A toy aircraft's foam body lies on six radial arms and must be held to each of them at one place. This piece does the holding from above, with a small cap closing it under the arm. Six per aircraft make 300,000 a year.

Datum: the arm's centreline at that place, 39.5 mm above the ground, with x along the arm. The arm is a 4 x 4 mm carbon tube that must not be drilled.

The foam has a slot of 4.9 (x) by 13.3 mm at height 57, widening to 5.9 by 14.3 at 77. There it opens into a pocket of 10.5 by 17.5 mm. The piece is dropped in through the pocket, foot first.

The cap's flat top comes up to height 39.5. Its two 1.7 mm screws, at y = ±4.3, reach 3.8 mm above that.

If someone lifts the aircraft by one guard, a single post may carry 5 N.

The piece hangs in the foam by a head and stands astride the tube, so the tube needs no hole. It is moulded in ABS.

The head is 9.5 x 16.5 mm and 1.6 mm thick. Outside the slot it bears on about 72 mm² of foam, so 5 N presses with 0.07 MPa. Its underside is at 76.2, which sinks it 0.8 mm into the pocket's floor and keeps the body from rattling.

The stem is an I-section of 4.6 x 13 mm with 1.3 mm walls: stiff, with no thick core to sink.

At the foot, two 4.2 mm bosses stand either side of a 4.1 mm saddle that fits over the tube. They are 12.8 mm across and so pass down the slot. Each has a 5.5 mm deep pilot, more than the screw's 3.8. The mould parts through the web, and one slide pulls both pilots.

The model, in build123d:

```python
"""Body post. Hangs in the foam by its head; its foot straddles the boom. Six posts on six spokes centre the body with no need of friction.
The origin is on the ground, 39.5 below the boom's centreline; x runs along the boom and z up."""

import math
from functools import cache
from build123d import *

DRAFT = 0.7
BOOM = 4
BOOM_Z = 39.5
BOOM_TOP = BOOM_Z + BOOM / 2
BOOM_PLAY = 0.1
PILOT = 1.4
BOSS_D = 4.2
LEAD_IN = 0.3
POCKET_L, POCKET_W, POCKET_Z = 10.5, 17.5, 77
POST_L, POST_W = 4.6, 13
POST_WALL = 1.3
POST_HEAD = 1.6
POST_FOOT = 6.5
POST_SCREW_Y = 4.3
POST_GRIP = 0.8  # its head sinks so far into the foam
POST_TOP = POCKET_Z - POST_GRIP + POST_HEAD / 2  # the middle of its head
UP = (Align.CENTER, Align.CENTER, Align.MIN)
FLIP = Rot(180, 0, 0)


def tan(angle):
    return math.tan(math.radians(angle))


@cache
def pilot(depth):
    """A cored pilot hole with its lead-in, for a thread-forming screw that points down."""
    with BuildPart() as hole:
        with BuildSketch(Plane.XZ):
            Polygon((0, 0), (0, -depth), (PILOT / 2 - depth * tan(DRAFT), -depth), (PILOT / 2, -LEAD_IN), (PILOT / 2 + LEAD_IN, 0), align=None)
        revolve(axis=Axis.Z)
    return hole.part


foot_low, saddle = BOOM_Z, BOOM_TOP + BOOM_PLAY + POST_WALL
with BuildPart() as post:
    with BuildSketch(Plane.YZ):
        with Locations((0, POST_TOP)):
            Rectangle(POCKET_W - 1, POST_HEAD)
    extrude(amount=(POCKET_L - 1) / 2, both=True, taper=DRAFT)
    stem = POST_TOP - saddle
    with Locations((0, 0, saddle)):
        Box(POST_WALL, POST_W - POST_WALL, stem, align=UP)
        with GridLocations(0, POST_W - POST_WALL, 1, 2):
            Box(POST_L, POST_WALL, stem, align=UP)
    with Locations((0, 0, foot_low)):
        with GridLocations(0, 2 * POST_SCREW_Y, 1, 2):
            Cylinder(BOSS_D / 2, POST_FOOT, align=UP)
        Box(BOSS_D - 0.6, 2 * POST_SCREW_Y, saddle - foot_low, align=UP)
        Box(POST_L, BOOM + BOOM_PLAY, BOOM / 2 + BOOM_PLAY, align=UP, mode=Mode.SUBTRACT)
    with Locations([Pos(0, y, foot_low) * FLIP for y in (POST_SCREW_Y, -POST_SCREW_Y)]):
        add(pilot(POST_FOOT - 1), mode=Mode.SUBTRACT)

result = post.part
```
